- Friction face for locking a hand knob: when a screw presses the knob back, the knob's lip lands on this part and grips.
- Zero is the lip's inner face. The lip has a 19.5 bore and is stainless steel.
- A fixed stainless boss of Ø19 passes through the middle.
- A spiral ring on the boss, 21.4 outside, gives support from 1.0 behind the lip.
- The knob's room round it is Ø22.4 and turns.
- Clamping force 500 N; unlocked, the lip slides on it lightly.
- In air, baked at 250 °C, no oil.
- 300 needed each year.

Stainless sliding dry on stainless under load tends to gall, so the piece between is phosphor bronze. It also stands the bake.

A flat ring fills the 1.0 mm gap, so it can be laser cut from 1 mm rolled sheet and tumbled to take off the burr. Nothing needs turning.

The 19.2 bore leaves 0.1 a side on the boss. The outside is 21.8: it reaches past the edge of the 21.4 support ring and stays 0.3 a side clear of the turning room. The lip bears on the band from 19.5 to 21.8, an area of 75 mm², so 500 N gives 6.7 MPa on average, which is low for bronze.

CAD program (build123d, mm):

```python
"""Brake washer."""

from build123d import *

BRAKE_D, BRAKE_BORE, BRAKE_T = 21.8, 19.2, 1
UP = (Align.CENTER, Align.CENTER, Align.MIN)

with BuildPart() as washer:
    Cylinder(BRAKE_D / 2, BRAKE_T, align=UP)
    Hole(BRAKE_BORE / 2)

result = washer.part
```
